Design the torso-side cover of a reception robot's right arm, from shoulder to wrist, for 1,000 robots a year used indoors. From the point where the shoulder axis crosses the arm's middle plane, the outer cover meets it on that plane, 57 mm forward to 46 mm back at axis height and 93 to 31 at 155 mm down; the hand's cover meets it along a curve through 112 forward and 185 down, 62 and 190, and 18 and 215; and a metal arm plate lies 4 mm outboard, with clearance holes for 2.9 mm screws into the outer cover 12 back and 50 down, and 4 back and 140 down. A fixed 36 mm bearing nose enters along the axis, the torso's side comes within 20 mm of the middle plane at the shoulder and 45 mm at the wrist, the arm swings 30 degrees back and 60 forward, and visitors may pull on it with 30 N.

Because the cover turns round a nose that stands still, its main opening is a running gap. It is about 37.4 mm wide at the skin, which leaves 0.7 mm all round: free to turn, but little way in for dust.

It is an ABS moulding with a 2.6 mm wall, since the double-curved skin, posts and lip then come in one piece. At the axis the skin bulges 18 mm towards the torso, inside the 20 mm allowed.

Two hollow posts reach to the arm plate. Screws go down them from the torso side, bear on 2 mm floors and pass through the plate into the outer cover, so the heads are sunk and one pair of screws clamps both covers. A straight 30 N pull is 15 N a screw. At the front of the wrist, 116 mm ahead of the lower screw, the same pull pries the cover over its back edge, 33 mm behind that screw, and loads it with 30 x (116 + 33) / 33 = 135 N. Round the 5.5 mm head the 2 mm floor then shears at 135 / (3.14 x 5.5 x 2) = 4 MPa, where ABS bears about 20, so it holds. Posts and wells have 0.6 to 0.7 degrees of draft along the draw.

A lip 1.5 mm long and 0.9 mm thick enters the outer cover and keeps the two edges in line.

The part in FreeCAD (millimetres):

```python
"""Right inner arm, in the robot's frame: z is up, the front towards -y and the torso towards +x. The brief's datum lies at (-180, 0, 820)."""

import math
import FreeCAD as App
import Part
from FreeCAD import Vector

ARM_ROWS = [
    (502, -97, -85, -1, -1), (504, -114, -68, 4, 4), (510, -131, -56, 11, 11), (522, -150, -41, 18, 18),
    (542, -166, -24, 24, 24), (566, -169, -8, 28, 29), (595, -155, 6, 30, 32), (630, -122, 20, 29, 33),
    (665, -93, 31, 28, 31), (700, -77, 39, 26, 29), (740, -68, 45, 24, 27), (780, -62, 48, 21, 24),
    (815, -58, 47, 18, 21), (838, -52, 41, 17, 18), (855, -40, 30, 14, 14), (864, -26, 16, 7, 7), (868, -11, 1, -1, -1)]
ARM_X, ARM_FULLNESS, ARM_SUNK = 180, 2.3, 4
SEAM = 0.15
FAR = 1500
RIGHT = Vector(-1, 0, 0)

TAP_CLEAR = 3.3
CUP_BORE, CUP_D, CUP_FLOOR = 7.4, 11.6, 2
SHOULDER_Z = 820
SHOULDER_X = 125
SHOULDER_T = 4
HOUSING_LENGTH = 53.5
HOUSING_HOLE = 37.4
SPIGOT = SHOULDER_T + 0.5
HOUSING_X = SHOULDER_X + SHOULDER_T - SPIGOT
LUG_HEIGHT = 5
ARM_PLATE_X = HOUSING_X + HOUSING_LENGTH + LUG_HEIGHT + 1
ARM_WALL, ARM_LAP, ARM_LIP = 2.6, 1.5, (1.55, 2.45)
WRIST = [(-190, 657), (-135, 643), (-112, 635), (-95, 630), (-78, 630), (-62, 630), (-43, 622), (-18, 605), (20, 587), (70, 572)]
ARM_WELLS = [(12, 770), (4, 680)]


def evened(rows, count):
    """Rows at even steps, on curves that pass through the given ones and never overshoot them."""
    steps = [math.hypot(b[0] - a[0], max(abs(v - u) for u, v in zip(a[1:], b[1:]))) for a, b in zip(rows, rows[1:])]
    rates = [[(v - u) / h for u, v in zip(a, b)] for a, b, h in zip(rows, rows[1:], steps)]
    slopes = [rates[0], *([2 * p * q / (p + q) if p * q > 0 else 0 for p, q in zip(a, b)] for a, b in zip(rates, rates[1:])), rates[-1]]
    out = []
    for i in range(count):
        s, k = i * sum(steps) / (count - 1), 0
        while k < len(steps) - 1 and s > steps[k]:
            s, k = s - steps[k], k + 1
        t, h = s / steps[k], steps[k]
        out.append([(1 + 2 * t) * (1 - t) ** 2 * a + t * (1 - t) ** 2 * h * p + t * t * (3 - 2 * t) * b + t * t * (t - 1) * h * q
                    for a, b, p, q in zip(rows[k], rows[k + 1], slopes[k], slopes[k + 1])])
    return out


def oval(fullness, count, degrees=360):
    """Points round a superellipse of unit size."""
    turns = [math.radians(degrees * k / count) for k in range(count + (degrees < 360))]
    reach = [(abs(math.cos(t)) ** fullness + abs(math.sin(t)) ** fullness) ** (-1 / fullness) for t in turns]
    return [(r * math.cos(t), r * math.sin(t)) for r, t in zip(reach, turns)]


def lofted(sections, inset=0):
    """A smooth solid through sections of points (anticlockwise, rising in z), its skin moved in by inset."""
    wires, last, n = [], len(sections) - 1, len(sections[0])
    for i, row in enumerate(sections):
        points = []
        for j, p in enumerate(row):
            along = row[min(j + 1, n - 1)] - row[max(j - 1, 0)]
            up = sections[min(i + 1, last)][j] - sections[max(i - 1, 0)][j]
            points.append(p - along.cross(up).normalize() * inset)
        if i in (0, last):
            level = sum(p.z for p in points) / n
            points = [Vector(p.x, p.y, level) for p in points]
        curve = Part.BSplineCurve()
        curve.interpolate(Points=points, Parameters=[float(k) for k in range(n)])
        wires.append(Part.Wire([curve.toShape(), Part.makeLine(points[-1], points[0])]))
    return Part.makeLoft(wires, True, False, False, 8)


def arm(inset=0):
    """The inner half of the left arm."""
    sections = []
    for z, front, back, inner, _ in evened(ARM_ROWS, 44):
        depth = inner + ARM_SUNK
        sections.append([Vector(ARM_X - (depth * v - ARM_SUNK), (front + back) / 2 + (back - front) / 2 * u, z)
                         for u, v in oval(ARM_FULLNESS, 16, 180)])
    return lofted(sections, inset)


def box(x=(-FAR, FAR), y=(-FAR, FAR), z=(-FAR, FAR)):
    return Part.makeBox(x[1] - x[0], y[1] - y[0], z[1] - z[0], Vector(x[0], y[0], z[0]))


def rod(start, way, d, length, draft=0):
    """A cylinder from start along way; with draft it narrows, with a negative draft it widens."""
    if not draft:
        return Part.makeCylinder(d / 2, length, start, way)
    return Part.makeCone(d / 2, d / 2 - length * math.tan(math.radians(draft)), length, start, way)


def patched(piece, *levels):
    """The same piece with its long faces and edges divided at these heights, which keeps its mass properties exact."""
    patches = [solid for span in zip((-FAR, *levels), (*levels, FAR)) for solid in piece.common(box(z=span)).Solids]
    return patches[0].fuse(patches[1:])


def arm_side():
    return box(x=(0, ARM_X - 0.1))


def wrist():
    """All that lies above the wrist seam."""
    line = [Vector(140, y, z + SEAM) for y, z in WRIST]
    corners = [line[-1], Vector(140, line[-1].y, 890), Vector(140, line[0].y, 890), line[0]]
    curve = Part.BSplineCurve()
    curve.interpolate(line)
    return Part.Face(Part.Wire([curve.toShape(), *Part.makePolygon(corners).Edges])).extrude(Vector(90, 0, 0))


def lap(inset, length):
    """The inner shell's outline on the parting plane, drawn straight on into the outer shell."""
    parting = max(arm(inset).common(arm_side()).Faces, key=lambda face: face.CenterOfMass.x)
    points = parting.OuterWire.discretize(Number=401)[:-1]
    # the outline is one smooth curve, which starts at its foot, below the wrist
    foot = min(range(len(points)), key=lambda k: points[k].z)
    outline = Part.BSplineCurve()
    outline.interpolate(Points=points[foot:] + points[:foot], PeriodicFlag=True)
    return Part.Face(Part.Wire([outline.toShape()])).extrude(Vector(length, 0, 0))


def arm_wells():
    return [rod(Vector(ARM_PLATE_X - CUP_FLOOR, y, z), RIGHT, CUP_BORE - 0.4, 40, -0.7) for y, z in ARM_WELLS]


def inner_post(spot, length):
    """The post of an inner shell, which bears on the arm plate."""
    return rod(Vector(ARM_PLATE_X, *spot), RIGHT, CUP_D - 0.8, length, -0.6)


def make_left_inner_arm():
    above = wrist()
    shell = arm().common(arm_side()).cut(arm(ARM_WALL))
    shell = shell.cut(rod(Vector(ARM_X - 5, 0, SHOULDER_Z), RIGHT, HOUSING_HOLE + 0.4, 20, 1))
    shell = shell.common(above)

    # each post runs from the inside of the wall up to the arm plate
    posts = [max(inner_post(spot, 40).cut(shell).Solids, key=lambda solid: solid.CenterOfMass.x) for spot in ARM_WELLS]
    lip = lap(ARM_LIP[0], ARM_LAP).cut(lap(ARM_LIP[1], ARM_LAP + 1)).common(above)
    shell = shell.fuse([*posts, lip])

    shell = shell.cut(arm_wells())
    shell = shell.cut([rod(Vector(ARM_PLATE_X, y, z), RIGHT, TAP_CLEAR, CUP_FLOOR) for y, z in ARM_WELLS])
    return patched(shell, 735, 845)


piece = make_left_inner_arm()

result = piece.mirror(Vector(0, 0, 0), Vector(1, 0, 0))
Part.show(result)
```
